Forty-eight of these sheets make up the iron under a servo rotor's magnets, in two packs of 24 mm on one shaft, so 960,000 are needed a year. From the shaft's axis, the seat is 36.06 mm across and knurled, with a keyway 5 wide and 2 deep, and ten flat-bottomed magnets a pack, 17 mm wide, lie with their undersides at 29 mm; the second pack's magnets must sit 3° round from the first's. The packs pass on up to 14.3 N m at up to 3000 rpm, and the magnets' field turns with them.

The magnets' field stands nearly still in this iron, so it needs no low-loss grade. Plain DC01 does, in 1 mm sheet: 24 make a pack, half as many strokes as 0.5 mm sheet would take. The volume pays for a progressive die.

The outline has ten flats at 29 mm. A nib 0.8 high stands at each edge of a flat, and the 17.2 mm between nibs sets each magnet's place for bonding.

A tab 4.9 wide reaches 1.7 mm into the 36 mm bore and runs in the keyway. It sits 1.5° off the middle of a pole. Turned over, the same sheet puts its magnets 1.5° the other way, so one die gives both packs and the 3° between them.

Ten 4 mm stacking holes lie on a 47 mm circle.

The part in FreeCAD (millimetres):

```python
"""Rotor lamination. The tab lies half the skew off a pole, so the second pack is the first turned over."""

import FreeCAD as App
import Part
from FreeCAD import Vector
from math import cos, radians, sin

POLES = 10
ROTOR_BORE = 36
ROTOR_SHEET_T = 1
ROW_SKEW = 3
MAGNET_BED = 29
MAGNET_W = 17
NIB_H = 0.8
TAB_WAY_W, TAB_WAY_DEPTH, TAB_PLAY = 5, 2, 0.1  # a tab in each sheet's bore runs in a keyway
STACK_HOLE_D, STACK_HOLE_CIRCLE = 4, 47


def polar(r, angle):
    return r * cos(radians(angle)), r * sin(radians(angle))


def turned(point, angle):
    x, y = point
    c, s = polar(1, angle)
    return x * c - y * s, x * s + y * c


def circle_of(d, count, first=0):
    return [polar(d / 2, first + 360 * k / count) for k in range(count)]


STACK_HOLES = circle_of(STACK_HOLE_CIRCLE, POLES, 180 / POLES)


def rotor_outline():
    """Ten beds for the magnets, with a nib between each two."""
    w = MAGNET_W / 2 + 0.1
    bed = [(MAGNET_BED + NIB_H, -w), (MAGNET_BED, -w), (MAGNET_BED, w), (MAGNET_BED + NIB_H, w)]
    return [turned(p, 360 * k / POLES) for k in range(POLES) for p in bed]


points = [Vector(x, y, 0) for x, y in rotor_outline()]
part = Part.Face(Part.makePolygon(points + points[:1])).extrude(Vector(0, 0, ROTOR_SHEET_T))

part = part.cut(Part.makeCylinder(ROTOR_BORE / 2, ROTOR_SHEET_T))
part = part.cut([Part.makeCylinder(STACK_HOLE_D / 2, ROTOR_SHEET_T, Vector(x, y, 0)) for x, y in STACK_HOLES])

tab_w = TAB_WAY_W - TAB_PLAY
tab = Part.makeBox(
    2 * TAB_WAY_DEPTH, tab_w, ROTOR_SHEET_T,
    Vector(ROTOR_BORE / 2 - TAB_WAY_DEPTH + 3 * TAB_PLAY, -tab_w / 2, 0),
)
tab = tab.makeFillet(0.5, [e for e in tab.Edges if e.BoundBox.ZLength > ROTOR_SHEET_T / 2])
tab.rotate(Vector(0, 0, 0), Vector(0, 0, 1), 180 - ROW_SKEW / 2)

result = part.fuse(tab).removeSplitter()
Part.show(result)
```
